A rover's axle rolls on a lengthwise pivot shaft. At the shaft's inner end, this part stops the axle being pulled out of its bearing.

From the pivot's axis:
- The shaft steps from a 50 mm journal down to an M45 × 1.5 thread, 17.3 mm long with its relief groove. The part sits on that step.
- A locknut 12.3 mm thick clamps it there; the nut's flat face is 56 mm across.
- The bearing's flange, lined with PTFE and 65 mm across, runs against the other side with 0.3 mm of play.
- In one position of the axle the part enters a 72 mm bore without touching it.

Motion is slow, 20° each way. The axial load peaks at 6,000 N. Fine dust gets in and nothing is greased. The yearly need is two.

A flat ring does this job. The bore is 45.5 mm, so it slips over the thread yet rests on the step. The outside is 68 mm: it covers the whole 65 mm flange, so no edge digs into the liner, and keeps 2 mm clear of the 72 mm bore all round.

Thickness follows from the rim that the nut does not back, between 56 and 65 mm. About 4,000 N of the peak load falls there and bends 3 mm sheet to roughly 35 MPa. The shaft's end still stands 2 mm out of the nut. Spread over the flange, 6,000 N is about 4.7 MPa on the liner.

Stainless 304 will not rust in a dry gap, and rust would wear the PTFE. I have it laser-cut from bright sheet, which is already flat and smooth, and tumbled so that no burr is left.

CAD program (FreeCAD, mm):

```python
"""Thrust washer."""

import FreeCAD as App
import Part
from FreeCAD import Vector

PIVOT_THREAD = 45
THRUST_T = 3
THRUST_D = 68


def ring(inside, outside, low, high):
    base = Vector(0, 0, low)
    outer = Part.makeCylinder(outside / 2, high - low, base)
    return outer.cut(Part.makeCylinder(inside / 2, high - low, base))


result = ring(PIVOT_THREAD + 0.5, THRUST_D, 0, THRUST_T)
Part.show(result)
```
